Forty of these a year close the ends of a sliding carriage that surrounds a ball nut in an exoskeleton's actuator. Taking the screw's axis as datum, four 6 mm guide rods stand at ±15 mm in x and y, each in a plain bush 7 mm outside and 3.5 mm long. Two side bars, 20 mm wide and 6 mm thick, have their inner faces at y = ±13 mm and tapped M3 holes in their ends at x = ±6.5, y = ±16 mm. A spring guide with a 24 mm flange and an 11.9 mm pilot, 2.5 mm long, bears on the inner face and pushes outward with up to 1,140 N; the 8 mm screw passes through it. A position sensor, 5 x 9 mm in section, ends here with an M2.5 thread at x = 18.5, y = 0. A motor's mount limits the room at x = -21 mm, and moving plates at y = ±22 mm.

This plate takes the spring guide's push in the middle and hands it to the side bars, while running true on four rods. It is milled from 7075-T6 plate, and the 7 mm bush seats are reamed.

The 3.5 mm thickness equals the bushes' length, so they sit flush. The outline is 40 mm square with 5 mm corners, which keeps 2 mm to the moving plates. A rounded tab reaches x = 21 mm to cover the sensor's end and its screw.

The 12 mm centre hole locates the guide's pilot. Across that hole the plate works as a short beam. Half the push, 570 N, acts on a net lever of 10.3 mm. The section left beside the holes is 26 mm wide, so the stress is 5,870 / (26 x 3.5² / 6) = 110 MPa, well inside 7075. Each of the four M3 screws takes 285 N.

The part in FreeCAD (millimetres):

```python
"""Carriage end."""

import math
import FreeCAD as App
import Part
from FreeCAD import Vector

CLEAR = {2.5: 2.9, 3: 3.4, 4: 4.5, 5: 5.5, 8: 8.4}
LEAD_IN = 0.3


def four(x, y, centre=0):
    return [(centre + i * x, j * y) for i, j in ((1, 1), (-1, 1), (-1, -1), (1, -1))]


RODS = four(15, 15)
CAGE = 40
CAGE_R = 5
BUSH_D, SLIDER_T = 7, 3.5
GUIDE_PILOT_D = 12
SIDE_Y = 13
SIDE_T = 6
SIDE_SCREWS = four(6.5, SIDE_Y + SIDE_T / 2)
POT_X = 18.5
POT_T = 5
POT_TAB_R = 6
UP = Vector(0, 0, 1)
DOWN = Vector(0, 0, -1)


def level(points, z):
    return [Vector(x, y, z) for x, y in points]


def holes(shape, mouths, way, d, depth):
    return shape.cut([Part.makeCylinder(d / 2, depth, mouth, way) for mouth in mouths])


def countersinks(shape, mouths, way, d, depth):
    return shape.cut([Part.makeCone(d / 2, d / 2 - depth, depth, mouth, way) for mouth in mouths])


def seats(shape, mouths, way, d, depth):
    """Bores that fit, with their lead-in."""
    shape = holes(shape, mouths, way, d, depth)
    return countersinks(shape, mouths, way, d + 2 * LEAD_IN, 2 * LEAD_IN)


def line(*points):
    return Part.LineSegment(*level(points, 0)).toShape()


def arc(*points):
    return Part.Arc(*level(points, 0)).toShape()


def cage_outline():
    """Rounded square with the pot's tab, blended in at its sharp re-entrant corners."""
    h = CAGE / 2
    c = h - CAGE_R
    m = c + CAGE_R * math.sqrt(0.5)

    # the blend touches the side of the square and the round of the tab
    tab_x = POT_X + POT_T / 2 - POT_TAB_R
    blend_r = CAGE_R + 1
    blend_x = h + blend_r
    blend_y = math.sqrt((POT_TAB_R + blend_r) ** 2 - (blend_x - tab_x) ** 2)
    a = math.atan2(blend_y, blend_x - tab_x)
    mid_x = blend_x - blend_r * math.cos(a / 2)
    mid_y = blend_y - blend_r * math.sin(a / 2)
    end_x = tab_x + POT_TAB_R * math.cos(a)
    end_y = POT_TAB_R * math.sin(a)

    return Part.Wire([
        line((h, blend_y), (h, c)),
        arc((h, c), (m, m), (c, h)),
        line((c, h), (-c, h)),
        arc((-c, h), (-m, m), (-h, c)),
        line((-h, c), (-h, -c)),
        arc((-h, -c), (-m, -m), (-c, -h)),
        line((-c, -h), (c, -h)),
        arc((c, -h), (m, -m), (h, -c)),
        line((h, -c), (h, -blend_y)),
        arc((h, -blend_y), (mid_x, -mid_y), (end_x, -end_y)),
        arc((end_x, -end_y), (tab_x + POT_TAB_R, 0), (end_x, end_y)),
        arc((end_x, end_y), (mid_x, mid_y), (h, blend_y)),
    ])


part = Part.Face(cage_outline()).extrude(Vector(0, 0, SLIDER_T))
part = seats(part, level(RODS, SLIDER_T), DOWN, BUSH_D, SLIDER_T)
part = holes(part, [Vector(0, 0, 0)], UP, GUIDE_PILOT_D, SLIDER_T)
part = holes(part, level(SIDE_SCREWS, 0), UP, CLEAR[3], SLIDER_T)
part = holes(part, [Vector(POT_X, 0, 0)], UP, CLEAR[2.5], SLIDER_T)

result = part
Part.show(result)
```
